- Keeps a tablet computer from rattling in its holder on the back of a walking exoskeleton.
- Tablet: 215 x 130 x 9 mm, 330 g, with a flat aluminium back.
- Holder: lips hold the tablet's face 10 mm above the holder's base, which leaves 1 mm behind the tablet.
- The base has one flat rib to stick to, 40 mm wide and 130 long, centred under the tablet. Most of the area on both sides of it is recessed.
- The tablet is slid in along the rib, and must go in by hand.
- Motion: a jolt at every step, and transport between clinics.
- 100 a year, replaced when worn.

Only a 1 mm gap has to be filled, but it must stay filled as the foam ages and the tablet shakes. I use foam 1.5 mm thick. It is squeezed by a third, which presses the tablet against the lips and still lets it slide in by hand.

The pad is 110 x 38 mm. That leaves 1 mm of the rib at each side, so the foam doesn't hang over the recesses, and 10 mm at each end, so the tablet's edge meets the base before it meets the foam. The corners have a radius of 5, because square ones are the first to lift when something slides over them.

It is cut flat from sheet and glued to the rib. A worn pad is peeled off and replaced.

The model, in FreeCAD:

```python
"""Tablet pad."""

import FreeCAD as App
import Part
from FreeCAD import Vector

TABLET_PAD_T = 1.5


def centred(size, height, radius):
    """A plate centred on the origin in x and y, with its upright edges rounded."""
    plate = Part.makeBox(size[0], size[1], height, Vector(-size[0] / 2, -size[1] / 2, 0))
    upright = [e for e in plate.Edges if e.BoundBox.ZLength > height / 2]
    return plate.makeFillet(radius, upright)


foam = centred((110, 38), TABLET_PAD_T, radius=5)

result = foam
Part.show(result)
```
